Design the rear half of the cover over a robot's left shoulder, 50 a year. The datum is the shoulder's centre, with x outward, y rearward and z up along the hanging arm. The cover moves with the arm and meets its front half at y = 0, where that half has screw bosses at x = ±32, z = -51. The arm's link offers a flat face at y = 50.5 with M3 threads at x = ±12, z = -32. Inside sits a barrel of 91 mm diameter that reaches to y = 33. Its neck, 54 mm thick, leaves toward the body and, seen from the cover, swings from 15° below the inward direction, over the top, to 30° above the outward one. The drive inside the barrel, 84 mm in diameter, reaches on to y = 41.5. The upper arm's cover turns below z = -88.5, and its drive, 72 mm in diameter, turns inside this cover from z = -59 down. Rain and knocks from passers-by are to be expected.

The swinging neck sets the shape. It needs a gap over the inner side and the top, and that gap must be clear of the 27 mm neck radius, so I cut it 30 mm deep from the joint face, with 2 mm to spare at both ends of the swing. Those ends can crush a finger: the drive's peak of 41 N m pushes with some 760 N at 54 mm from the axis, and nothing on this half keeps a hand out. To spare a finger the gap would need 25 mm beside the neck, so 52 mm from the neck's middle line, but at the lower end of the swing the front half's inner screw boss lies only 41 mm from that line. So I keep the gap narrow and ask the designer of the robot's control to hold the arm still while anyone is within 2.2 m of the shoulder: 1.2 m for a reach past the legs, which are all that the scanners in the base see, and 1.0 m for a walk of 1.6 m/s and the base's own 0.9 m/s during the 0.4 s that I allow for stopping. A missed leg can cost a finger, so I ask for scanners and a stop that are rated for safety, to performance level d of ISO 13849-1, and the robot stays away from people until it has them.

What remains is a rounded shell, about 106 mm wide and 58 mm deep, that clears the barrel by about 6 mm at its outer side. It ends at z = -87.5, 1 mm above the turning cover. I print it in PA12 powder with a 2.5 mm wall; such a cut-away curve would need a costly mould for 50 pieces.

Two short bosses rest on the link's face and take M3 screws, so the arm carries this half directly. Two longer ones at the joint face pass the screws that pull the front half on. All heads sink into counterbores at the back, over a 3 mm floor, and the front stays free of screws.

The model, in CadQuery:

```python
"""Shoulder back left."""

import math
import cadquery as cq

TWIST_SEAM = 88
ROLL_RANGE = (-15, 150)  # from the hanging arm
CLEAR, HEAD_D = 3.4, 5.5  # for M3 screws
LARGE_OD = 84
ROLL_FACE = 42.5
SHOULDER_LINK_T = 8
WALL = 2.5


def centred(*rows):
    return tuple((z, -half, half, front, back, full) for z, half, front, back, full in rows)


SHOULDER_CAP = centred((-TWIST_SEAM + 0.5, 43, -44, 44, 2.1), (-68, 45, -49, 49, 2.4), (-46, 47, -56.5, 56.5, 3), (-22, 51.5, -58, 58, 3.4), (0, 54, -58, 58, 3.6), (20, 51, -57.5, 57.5, 3.6),
                       (35, 43, -55, 55, 3.6), (45, 32, -49, 49, 3.4), (50, 23, -40, 40, 3.1), (53, 14, -29, 29, 2.8))
CORE_D, CORE_W, CORE_NECK, CORE_SLOT = 91, 66, 54, 60
SHOULDER_COVER_SCREWS = [(side * 12, -32) for side in (1, -1)]
POST_FLOOR = 3  # the wall under a screw's head
SHOULDER_POSTS = [(side * 32, -51) for side in (1, -1)]  # screw bosses


def polar(radius, angle):
    return cq.Vector(radius * math.cos(math.radians(angle)), radius * math.sin(math.radians(angle)), 0)


def section(z, x0, x1, y0, y1, full, arcs=4):
    def curve(v):
        return math.copysign(abs(v) ** (2 / full), v)

    def place(t):
        return cq.Vector((x0 + x1) / 2 + (x1 - x0) / 2 * curve(math.cos(t)), (y0 + y1) / 2 + (y1 - y0) / 2 * curve(math.sin(t)), z)

    edges = []
    spans, sweep = 24 // arcs, 2 * math.pi / arcs
    for first in (math.pi / 4 + k * sweep for k in range(arcs)):
        fine = [place(first + k * sweep / 400) for k in range(401)]
        run = [0]
        for a, b in zip(fine, fine[1:]):
            run.append(run[-1] + (b - a).Length)
        points, i = [fine[0]], 0
        for k in range(1, spans):
            s = run[-1] * k / spans
            while run[i + 1] <= s:
                i += 1
            points.append(fine[i] + (fine[i + 1] - fine[i]) * ((s - run[i]) / (run[i + 1] - run[i])))
        points.append(fine[-1])
        ways = [(place(t + 0.001) - place(t - 0.001)).normalized() * (run[-1] / spans) for t in (first, first + sweep)]
        edges.append(cq.Edge.makeSpline(points, tangents=ways, parameters=[float(k) for k in range(spans + 1)], scale=False))
    return cq.Wire.assembleEdges(edges)


def even(rows, fewest):
    """Rows at even steps, on curves that pass through the given ones and never overshoot them."""
    steps = [math.hypot(b[0] - a[0], max(abs(v - u) for u, v in zip(a[1:5], b[1:5]))) for a, b in zip(rows, rows[1:])]
    rates = [[(v - u) / h for u, v in zip(a, b)] for a, b, h in zip(rows, rows[1:], steps)]
    slopes = [rates[0], *([2 * p * q / (p + q) if p * q > 0 else 0 for p, q in zip(a, b)] for a, b in zip(rates, rates[1:])), rates[-1]]
    out, count = [], min(max(round(sum(steps) / 18), fewest), 26)
    for i in range(count):
        s, k = i * sum(steps) / (count - 1), 0
        while k < len(steps) - 1 and s > steps[k]:
            s, k = s - steps[k], k + 1
        t, h = s / steps[k], steps[k]
        out.append([(1 + 2 * t) * (1 - t) ** 2 * a + t * (1 - t) ** 2 * h * p + t * t * (3 - 2 * t) * b + t * t * (t - 1) * h * q for a, b, p, q in zip(rows[k], rows[k + 1], slopes[k], slopes[k + 1])])
    return out


def body(rows, wall=0.0):
    """A smooth solid through the rows; with a wall, the room inside it, which runs past an open end."""
    rows = [list(r) for r in rows]
    if wall:
        def slope(k, i):
            a, b = rows[max(k - 1, 0)], rows[min(k + 1, len(rows) - 1)]
            return (b[i] - a[i]) / (b[0] - a[0])

        rows = [[r[0], *(r[i] + wall * math.hypot(1, slope(k, i)) * (1 if i % 2 else -1) for i in range(1, 5)), r[5]] for k, r in enumerate(rows)]
        rows[0][0] -= 1
        rows[-1][0] += 1
    return cq.Workplane(obj=cq.Solid.makeLoft([section(*r) for r in even(rows, 10)]))


def rods(spots, y, diameter, length):
    """Cylinders along +y from each (x, z) at that y."""
    return cq.Workplane("XZ", origin=(0, y, 0)).pushPoints(spots).circle(diameter / 2).extrude(-length)


def posts(piece, within, spots, y, reach=200):
    """Bosses from seats out to the skin, with a screw that passes through each from a counterbore."""
    return (
        piece.union(rods(spots, y, HEAD_D + 3.5, reach).intersect(within))
        .cut(rods(spots, y - 1, CLEAR, reach))
        .cut(rods(spots, y + POST_FLOOR, HEAD_D + 0.8, reach))
    )


def shoulder_shell():
    """The slot lets the barrel's neck through over the whole range of the roll."""
    low, high = polar(1, -180 - ROLL_RANGE[0]), polar(1, 180 - ROLL_RANGE[1])
    gap = CORE_NECK / 2 + 2
    up = cq.Vector(0, 0, 1)
    inner, outer = up.cross(low) * gap, high.cross(up) * gap
    corners = [inner, outer, outer + high * 100, cq.Vector(0, 120, 0), inner + low * 100 + cq.Vector(0, 140, 0), inner + low * 100]
    mouth = cq.Workplane("XZ", origin=(0, -CORE_SLOT / 2, 0)).polyline([(p.x, p.y) for p in corners]).close().extrude(-CORE_SLOT)
    return (
        body(SHOULDER_CAP)
        .cut(body(SHOULDER_CAP, WALL))
        .cut(mouth)
        .cut(rods([(0, 0)], -CORE_W / 2 - 0.8, CORE_D + 1.6, CORE_W + 1.6))
        .cut(rods([(0, 0)], -ROLL_FACE - 0.5, LARGE_OD + 1.4, 2 * ROLL_FACE + 1))
    )


def make_shoulder_back():
    behind = cq.Workplane("XY").box(400, 200, 400, centered=(True, False, True))
    within = body(SHOULDER_CAP, WALL / 2)
    piece = shoulder_shell().intersect(behind)
    piece = posts(piece, within, SHOULDER_POSTS, 0)
    return posts(piece, within, SHOULDER_COVER_SCREWS, ROLL_FACE + SHOULDER_LINK_T)


result = make_shoulder_back()
```
